Nine of these elements heat a 950 °C furnace room, 1,140 mm long inside. Each hangs on a ceramic tube and has to be changed from the rear. Lengths are from the front wall, along the tube's axis.

- Three in series on 230 V shall give about 9 kW, at no more than 3.6 W/cm² on the surface.
- Tube: Ø32.5 outside, bore 22, from 10 to 1,140. A slot 10 wide runs back 58 from its front end.
- The front support takes up the first 54. From 42 on, its Ø34.5 bore opens at 45° into a funnel.
- Current enters at the rear wall by two rods with sockets of Ø3.1, 15 deep, starting at 1,140. One is on the axis, the other 18 to the side and 7 off that line.
- The element goes in through a Ø58 hole.
- With nine to a furnace, 135 are needed a year.

Resistance and surface load together fix the wire. I take 3 mm FeCrAl, 9.2 m of it: 1.51 × 9.2/7.07 = 1.97 ohm hot. Three in series on 230 V give 230²/5.9 = 9 kW. Each coil sheds 2,980 W from 870 cm², or 3.4 W/cm². A 2 mm wire of the same resistance would be shorter as well as thinner and run at 3.4 × 1.5³ = 11.5 W/cm².

The wire is wound on a mandrel to 70 turns with a pitch of 14, so 11 mm stay open between turns for the heat to leave. The inside is Ø33, half a millimetre over the tube, and the coil can slide as it grows. Held at the rear, it gets 15 × 10⁻⁶ × 1,030 × 1,076 = 17 mm longer at 1,050 °C, and its front end moves from 64 to 47. That is inside the support's funnel, Ø44 wide there, with little to spare at the bend. Outside it is Ø39 and passes the Ø58 hole.

Both ends must come out at the rear. The front end therefore turns in through the tube's slot and runs back along the axis; the other leaves beside it. Both reach 14 mm into their sockets, where they are welded.

The model, in build123d:

```python
"""Heater coil."""

import math
from functools import cache
from build123d import *

CUT = Mode.SUBTRACT
BAR = 40
PLATE_T = 6
BOARD = 100
BRICK_W = 114
BRICK_ROWS = 10
ROOM_Y0, ROOM_L = PLATE_T + BAR + 2 * BOARD, BRICK_ROWS * BRICK_W
ROOM_Y1 = ROOM_Y0 + ROOM_L
WIRE, COIL_R, COIL_PITCH, COIL_TURNS = 3, 18, 14, 70  # 1.97 ohm hot, with its leads; three in series take 9 kW at 230 V
COIL_L, COIL_Y, COIL_RUN_OUT, WIRE_BEND = COIL_PITCH * COIL_TURNS, 310, 7, 4.5
LEAD_SOCKET_L = 15
LEAD_END = ROOM_Y1 - COIL_Y + LEAD_SOCKET_L - 1
COIL_RISE = math.atan(COIL_PITCH / (2 * math.pi * COIL_R))
LEADS = ((0, 0), (COIL_R, COIL_RUN_OUT * math.cos(COIL_RISE)))


def swept(path, d, bore=0):
    with BuildSketch(Plane(path @ 0, z_dir=path % 0)) as section:
        Circle(d / 2)
        if bore:
            Circle(bore / 2, mode=CUT)
    sweep(section.sketch, path=path)


COIL_ENDS = (Vector(COIL_R, 0, 0), Vector(COIL_R, 0, COIL_L))
COIL_TANGENT = Vector(0, math.cos(COIL_RISE), math.sin(COIL_RISE))
RETURN_LEAD = [(*LEADS[0], LEAD_END), (*LEADS[0], -COIL_R), COIL_ENDS[0] - COIL_TANGENT * COIL_RUN_OUT, COIL_ENDS[0]]
REAR_LEAD = [COIL_ENDS[1], COIL_ENDS[1] + COIL_TANGENT * COIL_RUN_OUT, (*LEADS[1], LEAD_END)]


@cache
def make_heater_coil():
    """The front end of the wire returns through the support tube, so both leads leave at the rear.
    The origin lies on the axis where the coil begins, 64 behind the front wall; z runs to the rear."""
    with BuildPart() as coil:
        with BuildLine() as path:
            FilletPolyline(*RETURN_LEAD, radius=WIRE_BEND)
            for turn in range(COIL_TURNS):
                Helix(COIL_PITCH, COIL_PITCH, COIL_R, center=(0, 0, turn * COIL_PITCH))
            FilletPolyline(*REAR_LEAD, radius=WIRE_BEND)
        swept(path.wire(), WIRE)
    return coil.part


result = make_heater_coil()
```
